A control cabinet in a dusty, sometimes splashed hall has two service openings of 486 x 856 mm, and each needs a door that shuts on a foam seal 14 mm wide and 6 mm thick, whose face lies 11.8 mm behind the wall's outside and which wants about 2 mm of squeeze. Measured from the hinge pins, which stand 1.5 mm inside the opening's edge, and from mid-height, three bought hinges take M4 screws at 13 mm, in pairs 30 mm apart at 0 and ±365 mm. On the other side the seal's frame reaches in to 469 mm, for the cams of two quarter-turn locks that fit a 22 mm hole and reach 38 mm; a bought flush pull fits a cut-out of 28 x 90 mm, and 240 doors are needed a year.

The door has to press on its seal all round while only its hinges and two locks hold it, so a flat sheet would bow. I bend all four edges of a 1.9 mm DC01 sheet back into a rim. The rim stiffens the door, and its edge bites the foam along a line. At 13.8 mm deep it sinks 2 mm into the seal. The rims stop 3.9 mm short of each corner, though, where their bends begin, and dust and water would pass the seal there. So I have these four gaps filled with polyurethane seam sealer, down to the rims' edge, before the door is painted, and rims and sealer together press on the foam all round.

Outside it measures 480 x 850 mm, which leaves 3 mm all round.

The locks sit 441.5 mm from the pins, so their cams reach 11 mm behind the frame. They are 235 mm above and below the middle, with the pull between them, nearer the hinges by 25 mm.

Hinge holes are 5.4 mm, for M4 nuts pressed into the sheet, since 1.9 mm is too thin for a thread. Laser and brake make it without any tool of its own.

The part in CadQuery (millimetres):

```python
"""Door. Its face lies on z = 0 and looks to +z; x runs from the door's edge at the hinges, 1.5 from their pins, and y from mid-height."""

import cadquery as cq

SHEET = 1.9
CLINCH = {4: 5.4, 5: 6.4}  # holes for self-clinching nuts
BEND_R = 2
DOOR_W = 480
DOOR_H = 850
DOOR_RIM = 13.8
DOOR_GAP = 3
HINGE_Z = (-365, 0, 365)
HINGE_HOLES = [(13, -15), (13, 15)]
LOCK_X, LOCK_Z, PULL_X, PULL_CUT = 440, (-235, 235), 415, (28, 90)
BUTTON_HOLE = 22.3


def channel(width, length, t, rim, r=BEND_R):
    """A sheet along y whose outer face lies at z = 0, with its two long edges bent down; r is the inside radius."""
    outer = (
        cq.Workplane("XY", origin=(0, 0, -rim))
        .box(width, length, rim, centered=(True, True, False))
        .edges(">Z and |Y")
        .fillet(r + t)
    )
    inner = (
        cq.Workplane("XY", origin=(0, 0, -rim))
        .box(width - 2 * t, length, rim - t, centered=(True, True, False))
        .edges(">Z and |Y")
        .fillet(r)
    )
    return outer.cut(inner)


def tray(width, length, t, rim, r=BEND_R):
    """A sheet whose outer face lies at z = 0, with all four edges bent down and the corners left open."""
    heel = r + t
    sides = channel(width, length - 2 * heel, t, rim, r)
    ends = channel(length, width - 2 * heel, t, rim, r).rotate((0, 0, 0), (0, 0, 1), 90)
    return sides.union(ends)


# seam sealer fills its open corners, down to the rims' edge, before painting
door = tray(DOOR_W, DOOR_H, SHEET, DOOR_RIM).translate((DOOR_W / 2, 0, 0))

door = (
    door.faces(">Z")
    .workplane(origin=(0, 0, 0))
    .pushPoints([(u - DOOR_GAP / 2, z + v) for z in HINGE_Z for u, v in HINGE_HOLES])
    .hole(CLINCH[4], SHEET)
    .faces(">Z")
    .workplane(origin=(0, 0, 0))
    .pushPoints([(LOCK_X, z) for z in LOCK_Z])
    .hole(BUTTON_HOLE, SHEET)
)

pull = cq.Workplane("XY", origin=(PULL_X, 0, 0)).box(*PULL_CUT, 3 * SHEET).edges("|Z").fillet(1)

result = door.cut(pull)
```
